This closes the PP case of a toy's slide-in lithium battery for good, so that no child can reach the cell. The case is 23 × 50.5 mm outside with 2 mm corners and 0.8 mm walls; take its open rim as datum. In the middle of one short side the wall has a notch, 6.6 mm wide at the rim, over a plug whose top is 1.1 mm below the rim. A foam pad on the cell stands 0.5 mm above the rim and has to be pressed down. The case slides into a bay whose roof is 1 mm above the rim. In use the battery is pushed and pulled by hand every few minutes, and it may fall 1 m. The line closes 100,000 of them a year.

Closing for good without screws or glue means welding, so the lid is PP like the case, and injection moulded because the weld depends on an exact edge.

The plate is 0.75 mm thick, which leaves 0.25 mm under the bay's roof. A lip 1 mm deep runs round below it. Its lower half is 0.05 mm smaller than the opening on each side, so the lid drops in and centres itself. Its upper half is 0.2 mm larger on each side. Ultrasound melts that overlap as the lid is pressed home, and the joint runs down the inside of the walls, loaded in shear when the cell or its pad pushes outward. A butt weld on the 0.8 mm rim would squeeze melt out where the case slides.

At the notch a tongue, 6.3 mm wide and 1 mm deep, fills the gap and ends 0.1 mm above the plug.

CAD program (build123d, mm):

```python
"""Battery lid."""

from functools import cache
from build123d import *

PP_WALL = 0.75
CASE_W = 23
CASE_L = 50.5
CASE_WALL = 0.8
LID_LIP = 1
SHEAR = 0.2
PLUG_NOSE = (6, 5, 3)
CUT = Mode.SUBTRACT


def outline(width, length, corner=0, at=(0, 0), turn=0):
    with BuildSketch() as plan:
        with Locations(at):
            RectangleRounded(width, length, corner, rotation=turn) if corner else Rectangle(width, length, rotation=turn)
    return plan.sketch


def case_plan(inset=0):
    return outline(CASE_W - 2 * inset, CASE_L - 2 * inset, 2 - inset, (0, CASE_L / 2))


@cache
def make_battery_lid():
    """Its lip is a pilot below, and above it a shear joint for the ultrasonic weld, drawn as moulded, before SHEAR melts."""
    with BuildPart() as lid:
        extrude(case_plan(CASE_WALL + 0.05), -LID_LIP)
        extrude(case_plan(CASE_WALL - SHEAR), -LID_LIP / 2)
        extrude(case_plan(CASE_WALL + PP_WALL + 0.05), -LID_LIP, mode=CUT)
        extrude(case_plan(), PP_WALL)
        # a tongue shuts the notch over the plug
        extrude(outline(PLUG_NOSE[0] + 0.3, CASE_WALL + 0.2, at=(0, CASE_WALL / 2 + 0.15)), -LID_LIP)
    return lid.part


result = make_battery_lid()
```
